In a robot's face, this small piece moves the right corner of a soft mouth. It hangs from a pivot on a servo horn and is steered by a second link, on parallel 3 mm shoulder screws that each leave 2.4 mm for what turns on them. Taking the upper pivot at the horn's outer face as datum, the second pivot is 21 mm below; there the 2 mm steering link fills the first 2.2 mm outward, so the holder must pass outside it. A 4 × 2 mm magnet sits 7.1 mm forward, 23.6 mm below and 2.6 mm outward, facing outward but turned 21° forward and 13° down. The skin's magnet, 4 mm across, enters 2.5 mm and pulls with up to 5 N, mostly in the plane of motion. Three a year are needed, for indoor use.

The two pivots lie in different layers, and the magnet faces a third way. I therefore sinter a stepped strip in PA12 instead of bending sheet. Its upper end is 2 mm thick and lies next to the horn. Between the pivots it steps outward through a full-depth part 4.2 mm thick, and its lower end passes outside the steering link with 0.2 mm to spare. The strip is 4 mm wide, with 6 mm eyes drilled to 3.05 mm so that they run on the shoulders without shake. Between lower pivot and magnet, 5 N × 7.6 mm = 38 N mm bends a 2 × 4 mm section on edge, at about 7 MPa. The magnet sits in a 6.4 mm round pad, and a collar 2.4 mm high takes the skin's sideways pull.

The model, in build123d:

```python
"""Right corner holder, built as the left one and mirrored at the end.

The origin is the head's: x to the robot's left, y backward, z up. In the result the upper pivot,
at the horn's outer face, lies at (-25.5, -37.9, -48), and outward is (-0.87, -0.5, 0).
"""

import math
from collections import namedtuple
from build123d import *

MOUTH_Z = -72
Z = Vector(0, 0, 1)
PLAY, RUN = 0.2, 0.05  # between printed faces; in a bore that is drilled or reamed after printing
LINK_T, LINK_W, LINK_EYE = 2, 4, 6
PIVOT_D = 3
SHOULDER = LINK_T + 2 * PLAY
MAGNET_T = 2
MAGNET_SEAT = 4.3
REGISTER = 2.5
PAD_D = 6.4
PAD_T = 2.9
Servo = namedtuple("Servo", "name front tail width top ear_top ear_under bottom ear hole")
MICRO = Servo("Face servo", 6.1, 16.7, 12.2, 8.5, 12.5, 15, 31, 4.75, 2.5)


class Mount(namedtuple("Mount", "at out tail arm reach servo from_behind", defaults=(MICRO, False))):
    """Where a servo sits: its horn's face, shaft, tail, horn and the horn's length; and from which side its ears are screwed."""

    @property
    def plane(self):
        return Plane(self.at, self.tail, self.out)

    @property
    def pin(self):
        return self.at + self.arm * self.reach


CORNER_TURN = 30
CORNER_OUT = Vector(math.cos(math.radians(CORNER_TURN)), -math.sin(math.radians(CORNER_TURN)), 0)
CORNER_TAIL = Z.cross(CORNER_OUT)
CORNER = Plane((33.5, -24, 0), CORNER_TAIL, CORNER_OUT)  # the five-bar's plane: x backward, y up
CORNER_UP_SERVO = Mount(CORNER.from_local_coords((0, -48)), CORNER_OUT, CORNER_TAIL, -CORNER_TAIL, 16, MICRO, True)
CORNER_KNEE = CORNER.from_local_coords((-16, -69, SHOULDER - PLAY))
CORNER_PAD = Plane((24.2, -45.3, MOUTH_Z + 0.4), (1, 0.8, 0), (0.8, -1, -0.3))
CUT = Mode.SUBTRACT
STANDING = (Align.CENTER, Align.CENTER, Align.MIN)


def rounds(spots, d, span, mode=Mode.ADD, on=Plane.XY):
    """Bosses or holes at spots of a plane, between two heights over it."""
    with Locations(*[on.location * Pos(u, v, min(span)) for u, v in spots]):
        Cylinder(d / 2, abs(span[1] - span[0]), align=STANDING, mode=mode)


def raised(sketch, span, mode, on):
    extrude(on.offset(min(span)) * sketch, amount=abs(span[1] - span[0]), dir=on.z_dir, mode=mode)


def bar(spots, width, span, mode=Mode.ADD, on=Plane.XY):
    """A round-ended strip through spots of a plane."""
    with BuildSketch(mode=Mode.PRIVATE) as sketch:
        for a, b in zip(spots, spots[1:]):
            with Locations(((a[0] + b[0]) / 2, (a[1] + b[1]) / 2)):
                SlotCenterToCenter(math.dist(a, b), width, rotation=math.degrees(math.atan2(b[1] - a[1], b[0] - a[0])))
    raised(sketch.sketch, span, mode, on)


CENTRE = [(0, 0)]


def discs(planes, d, span, mode=Mode.ADD):
    """A boss or hole on each of several planes."""
    with Locations(*[plane.offset(span[0]) for plane in planes]):
        Cylinder(d / 2, span[1] - span[0], align=STANDING, mode=mode)


def magnet_seat(*pads):
    discs(pads, MAGNET_SEAT, (-MAGNET_T, REGISTER + 1), CUT)


def magnet_socket(pad):
    """The seat of the holder's magnet, and a collar round the skin's magnet."""
    discs([pad], PAD_D - 0.2, (0, REGISTER - 0.1))
    magnet_seat(pad)


def in_corner(point):
    return tuple(CORNER.to_local_coords(point))[:2]


def make_left_corner_holder():
    top, knee = in_corner(CORNER_UP_SERVO.pin), in_corner(CORNER_KNEE)
    near, far = (PLAY, PLAY + LINK_T), (SHOULDER, SHOULDER + LINK_T)
    with BuildPart() as holder:
        bar([top, (knee[0], knee[1] + 8)], LINK_W, near, on=CORNER)
        rounds([top], LINK_EYE, near, on=CORNER)
        bar([(knee[0], knee[1] + 13), (knee[0], knee[1] + 8)], LINK_W, (near[0], far[1]), on=CORNER)
        bar([(knee[0], knee[1] + 13), knee, (knee[0] - 6, MOUTH_Z)], LINK_W, far, on=CORNER)
        rounds([knee], LINK_EYE, far, on=CORNER)
        rounds(CENTRE, 12, (0, 5), CUT, CORNER_PAD)
        rounds(CENTRE, PAD_D, (-PAD_T, 0), on=CORNER_PAD)
        magnet_socket(CORNER_PAD)
        rounds([top, knee], PIVOT_D + RUN, (0, 6), CUT, CORNER)
    return holder.part


part = make_left_corner_holder()

with BuildPart() as other:
    add(part.mirror(Plane.YZ))

result = other.part
```
